On a low lifting robot, one pivoting arm on each side carries a drive wheel's gearmotor and a front caster, so that both stay on an uneven floor. Measured from the pivot axis: the pivot shaft has a 30 mm seat between bush flanges 27 mm apart; the gearmotor, 135 mm behind at the same height, has an 80 mm pilot and eight M8 threads on a 100 mm circle, the first 22.5° from the level; the caster's mounting plate has its top face 12.7 mm above the axis and takes M10 screws 171 and 215 mm ahead. Level chassis pads 45 mm below the axis, 52 to 72 mm ahead and 40 to 62 mm behind, must end the swing at 2.5° each way. The pivot carries up to 3.6 kN, the wheel 2.0 kN, 66.5 mm outboard of the arm's middle, and the caster 1.8 kN, which acts up to 215 mm ahead. It works indoors, and 3,000 are needed a year.

The pivot, the gearmotor's flange and the caster's screws can all meet the arm in one upright plane, so it can be a single plate: S355, 19.05 mm thick, laser-cut. That fits between the bush flanges with room for shoulders on the shaft. The 30 mm pivot seat and the 80 mm gearmotor seat are bored in one set-up, which keeps their axes parallel and 135 mm apart.

The nose is 29.3 mm deep over the caster plate. Two M10 threads, 20 mm deep, run up into its lower edge and leave 4.5 mm of steel on each side. With 1.8 kN acting 44 mm beyond the rear thread, the section there sees about 50 MPa. The wheel's load, 66.5 mm outboard, twists the arm by 133 N m. Just ahead of the gearmotor, where the arm is 49.5 mm deep, that makes 28 MPa of shear; with 15 MPa of bending the equivalent stress is about 50 MPa there too. S355 of this thickness yields at 345 MPa.

Two feet are part of the outline. Level, they clear the pads by 3.0 mm in front and 2.5 mm behind; at 2.5° they touch, so the stops need no extra pieces. A round of 60 mm radius surrounds the gearmotor's holes. There is also a small window ahead of the pivot.

The model, in CadQuery:

```python
"""Rocker. About its pivot, x to the rear. Two feet meet the chassis at the ends of its swing."""

import math
import cadquery as cq


def tan(angle):
    return math.tan(math.radians(angle))


T13 = 12.7
T19 = 19.05
PITCH = {3: 0.5, 4: 0.7, 5: 0.8, 6: 1, 8: 1.25, 10: 1.5, 12: 1.75, 16: 2}
CORE = {3: 2.5, 4: 3.3, 5: 4.2, 6: 5, 8: 6.8, 10: 8.5, 12: 10.2, 16: 14}
CLEAR = {3: 3.4, 4: 4.5, 5: 5.5, 6: 6.6, 8: 9, 10: 11}
LEAD_IN = 0.5
AXLE = 90
ROCKER_PIVOT = -135
ROCKER_SWING = 2.5
ROCKER_SEAT = 30
ROCKER_FEET = (-62, 51)  # from the pivot
REDUCER_PILOT, REDUCER_BOLTS = 80, (50, 22.5, 360, 8)
CASTER_Y = (-328, 295)
CASTER_HEIGHT = 90
NOSE_BOLTS = [(0, -22), (0, 22)]
NOSE_THREAD = 20
PAD = 45


def outline(points, radius):
    """A plate with these corners, rounded."""
    return cq.Workplane("XY").polyline(points).close().extrude(T19).edges("|Z").fillet(radius)


def tapped(d, depth):
    """A blind thread along +y, with the tap drill's run-on and point."""
    core, end = CORE[d] / 2, depth + 1.6 * PITCH[d]
    return (
        cq.Workplane("XY")
        .polyline([(0, 0), (d / 2, 0), (d / 2, depth), (core, depth), (core, end), (0, end + core * tan(31))])
        .close()
        .revolve(360, (0, 0), (0, 1))
    )


ROCKER_NOSE = (CASTER_Y[0] - ROCKER_PIVOT, CASTER_HEIGHT + T13 - AXLE)

wheel, (nose, sole), (front, tail) = -ROCKER_PIVOT, ROCKER_NOSE, ROCKER_FEET
toe, heel = [PAD - AXLE + (abs(foot) + 7) * tan(ROCKER_SWING) for foot in ROCKER_FEET]

rocker = outline(
    [(nose - 34, sole), (nose + 50, sole), (front - 24, -10), (front - 11, toe), (front + 11, toe), (front + 22, -30), (tail - 20, -30), (tail - 11, heel), (tail + 11, heel),
     (tail + 20, -22), (wheel, -22), (wheel, 26), (tail, 28), (front, 42), (nose - 34, 42)], 4)
rocker = rocker.union(cq.Workplane("XY").center(wheel, 0).circle(60).extrude(T19))
rocker = rocker.cut(outline([(front - 2, -12), (-32, -12), (-32, 20), (front - 10, 20)], 8))

# Through bores with a lead-in, and the reducer's bolts
rocker = (
    rocker.faces(">Z").workplane(origin=(0, 0, T19))
    .pushPoints([(0, 0)])
    .cskHole(ROCKER_SEAT, ROCKER_SEAT + 2 * LEAD_IN, 90)
    .pushPoints([(wheel, 0)])
    .cskHole(REDUCER_PILOT, REDUCER_PILOT + 2 * LEAD_IN, 90)
    .center(wheel, 0)
    .polarArray(*REDUCER_BOLTS)
    .hole(CLEAR[8])
)

for _, y in NOSE_BOLTS:
    rocker = rocker.cut(tapped(10, NOSE_THREAD).translate((nose + y, sole, T19 / 2)))

result = rocker
```
